Two doors at the end of an outdoor substation need a threshold that seals out rain and road dust and also catches their lock bolt. Its sealing face lies 40 mm in from the base channel's outer face, flush with lips on the two jambs that end 1680 mm apart. Heights count from the channel's top: the doors' lower edge passes at 8 mm, their foam seal bears from 7 to 19 mm, and the bolt, 30 mm wide with its front 42.5 mm in, has its tip at 16 mm when locked and 41 mm when drawn. The bolt's lowest 14 mm slope back by 4 mm, to draw the door onto its foam. The floor plate begins 44 mm in, a 250 N pull on the door puts 125 N on this bolt, and 300 thresholds are needed a year.

A single folded angle can be both seal face and bolt keeper. It is laser-cut and bent from 2 mm DC01, so the upright leg fills the space from 40 to 42 mm, half a millimetre in front of the bolt and 2 mm short of the floor plate.

The leg's height follows from the bolt. At 35 mm it overlaps the locked bolt by 19 mm, the lower 14 mm on the bolt's slope and the top 5 mm on its full front, and clears the drawn one by 6 mm. A leg under 30 mm would meet only the slope and leave the door slack. A leg over 41 mm would never let the door open.

The lower leg lies on the channel and stops 4 mm behind its outer face, which leaves a ledge for a weld. It passes 6 mm under the doors. The inside radius of 4 mm ends 6 mm up, just below the seal, so the foam meets only flat metal.

The length of 1679 mm leaves 0.5 mm at each jamb lip.

If the bolt's 125 N acts at the top edge, 33 mm above the lower leg, and spreads over 96 mm of the leg, it bends it to about 64 MPa.

The part in CadQuery (millimetres):

```python
"""End sill."""

import cadquery as cq

SHEET = 2
BEND_R = 2 * SHEET
BASE_H = 100
END_OPENING = 865
REBATE = 40
REBATE_LIP = 25
SILL_TOP = 135

opening = END_OPENING
length = 2 * (opening - REBATE_LIP) - 1
height = SILL_TOP - BASE_H

angle = (
    cq.Workplane("YZ")
    .polyline([
        (4, 0),
        (REBATE + SHEET, 0),
        (REBATE + SHEET, height),
        (REBATE, height),
        (REBATE, SHEET),
        (4, SHEET),
    ])
    .close()
    .extrude(length / 2, both=True)
)

# The bend: inside radius, then outside radius
angle = angle.edges(cq.selectors.NearestToPointSelector((0, REBATE, SHEET))).fillet(BEND_R)
angle = angle.edges(cq.selectors.NearestToPointSelector((0, REBATE + SHEET, 0))).fillet(BEND_R + SHEET)

result = angle
```
